In a small classroom robot this panel carries the battery box, joins the cheeks to the deck, and keeps a turned key from working loose.

Datum: middle of the axle, x along it, y rearward, z up, in mm. The panel's faces are at y 19 and 21.5.

- Cheeks: x 25 to 27.5 each side, with slots at z -16.48 to -0.52. They must find this panel before the deck, whose tabs stand 0.5 proud.
- Deck: rises rearward at 12°; slot 5.96 wide at x 0; underside at z 31.35, top at z 33.9, both at this panel's front face.
- Battery box, 66 g with cells: M3 screws at x 0, z 8.5 and -31.5; it stands 2 behind.
- Key on z -9.5: bit 17.4 wide, 2.5 thick, enters upright, turns 90° and must click.
- Two 1.3 mm leads pass from below to behind at each of x ±17.
- 0.7 m falls; 2,000 a year.

The key's catch could be a separate spring, but a sheet can hold its own. I laser cut the panel from 2.5 mm MDF with two fingers, 3.3 mm wide, hanging from z 13.5 on either side of the key.

As the bit turns, it spreads each finger by about 0.4 mm, at least 19.5 mm below the root. The strain is at most 1.5 x 3.3 x 0.38 / 19.5² = 0.5%. The bit then drops into seats 1 mm deep. Their flanks slope at 24°, so a hand can turn it out again. Wear there needs a test.

The side tabs are 16 mm long and stand 1.5 mm proud of the cheeks, with chamfered ends, so they enter before the deck's. A post 10 mm wide steps down to 6 mm: its shoulders carry the deck, and its end fills the deck's slot. Two notches, 5 mm wide and 4 mm deep, let the leads through at the lower edge.

The model, in CadQuery:

```python
"""Battery plate, drawn flat: x is the brief's x, y is the brief's z, and z runs forward from the rear face at the brief's y 21.5."""

import math
import cadquery as cq

SHEET = 2.5  # fibreboard of all wooden pieces
PLAY = 0.3  # by which the key's opening is longer than KEY_SLOT_L at either end
TIGHT = 0.04  # by which the key's bit is wider than the gap between its seats, to take out the rattle
INSIDE = 25  # from the middle to a side plate
KEY_Z = -9.5
KEY_SLOT_L = 18.4
KEY_SLOT_W = 3
KEY_W = 17.4
LEAD_IN = 1  # chamfer of the side tabs' ends; the post's end has half of it
M3_HOLE = 3.2
DECK_Y = -11.6
DECK_Z = 27.4
DECK_SLOPE = 12
BATTERY_PLATE_Y, BATTERY_PLATE_Z = 19, (-36.5, 19)
BATTERY_TAB_Z, BATTERY_TAB_L, BATTERY_TAB_PROUD = -8.5, 16, 1.5  # it finds its slot before the deck's tabs do
POST_W, POST_TAB_W = 10, 6  # a post ties the battery plate to the deck, so that both stand square while the body is closed
FINGER_W, FINGER_Z = 3.3, (-15.5, 13.5)  # two spring fingers in the battery plate are the key's detent
SEAT_DEPTH, SEAT_MOUTH = 1, 7  # the bit spreads each by 0.38 and clicks into its seat, on flanks of 24 degrees that don't lock
LANE_X, LANE_W, LANE_NOTCH = 17, 5, 4  # the motor leads rise behind the battery plate, out of the key's reach
CASE_Z = -5.5
CASE_HOLES = (-26, 14)
OUTSIDE = INSIDE + SHEET
FINGER_X = (KEY_W - TIGHT) / 2 - SEAT_DEPTH


def both_sides(half):
    """A symmetric outline from its right half."""
    return half + [(-x, y) for x, y in reversed(half)]


def on_deck(along, above):
    """The brief's y and z of a point that lies so far along and above the deck from its upper front edge."""
    slope = math.radians(DECK_SLOPE)
    return (along * math.cos(slope) - above * math.sin(slope) + DECK_Y,
            along * math.sin(slope) + above * math.cos(slope) + DECK_Z)


def along_deck(y, above):
    """How far from the deck's front edge a plate's face at y passes that level."""
    slope = math.radians(DECK_SLOPE)
    return (y - DECK_Y + above * math.sin(slope)) / math.cos(slope)


def corners(body, points):
    return body.edges("|Z").filter(lambda e: any(math.dist((e.Center().x, e.Center().y), p) < 0.01 for p in points))


(low, high), (tip, root) = BATTERY_PLATE_Z, FINGER_Z
shoulder, top = (on_deck(along_deck(BATTERY_PLATE_Y, above), above)[1] for above in (-SHEET, 0))
post = [(POST_W / 2, high), (POST_W / 2, shoulder), (POST_TAB_W / 2, shoulder), (POST_TAB_W / 2, top)]
seat = [(FINGER_X + depth, KEY_Z + width / 2) for depth, width in ((0, SEAT_MOUTH), (SEAT_DEPTH, SHEET), (SEAT_DEPTH, -SHEET), (0, -SEAT_MOUTH))]
finger = [(FINGER_X, root), *seat, (FINGER_X, tip), (FINGER_X + FINGER_W, tip), (FINGER_X + FINGER_W, root)]
slit_in, slit_out = FINGER_X - SHEET, FINGER_X + FINGER_W + SHEET
room = [(KEY_SLOT_W, KEY_Z - KEY_SLOT_L / 2 - PLAY), (FINGER_X, tip - SHEET), (slit_out, tip - SHEET), (slit_out, root), *reversed(finger),
        (slit_in, root), (slit_in, KEY_Z + KEY_SLOT_L / 2 + PLAY)]

tabs = (
    cq.Workplane("XY")
    .moveTo(0, BATTERY_TAB_Z)
    .rect(2 * (OUTSIDE + BATTERY_TAB_PROUD), BATTERY_TAB_L)
    .extrude(SHEET)
    .edges("|Z")
    .chamfer(LEAD_IN)
)
deck_post = (
    cq.Workplane("XY")
    .polyline(both_sides(post))
    .close()
    .extrude(SHEET)
    .edges("|Z and >Y")
    .chamfer(LEAD_IN / 2)
)
key_room = cq.Workplane("XY").polyline(both_sides(room)).close().extrude(SHEET)

plate = (
    cq.Workplane("XY")
    .moveTo(0, (low + high) / 2)
    .rect(2 * INSIDE, high - low)
    .extrude(SHEET)
    .edges("|Z")
    .fillet(3)
    .union(tabs)
    .union(deck_post)
    .cut(key_room)
)
plate = corners(plate, both_sides([post[0], finger[0], finger[-1], (slit_in, root), (slit_out, root), (slit_out, tip - SHEET)])).fillet(1)

lanes = (
    cq.Workplane("XY")
    .pushPoints([(-LANE_X, low), (LANE_X, low)])
    .slot2D(2 * LANE_NOTCH, LANE_W, 90)
    .extrude(SHEET)
)
case_holes = (
    cq.Workplane("XY")
    .pushPoints([(0, CASE_Z + x) for x in CASE_HOLES])
    .circle(M3_HOLE / 2)
    .extrude(SHEET)
)

result = plate.cut(lanes).cut(case_holes)
```
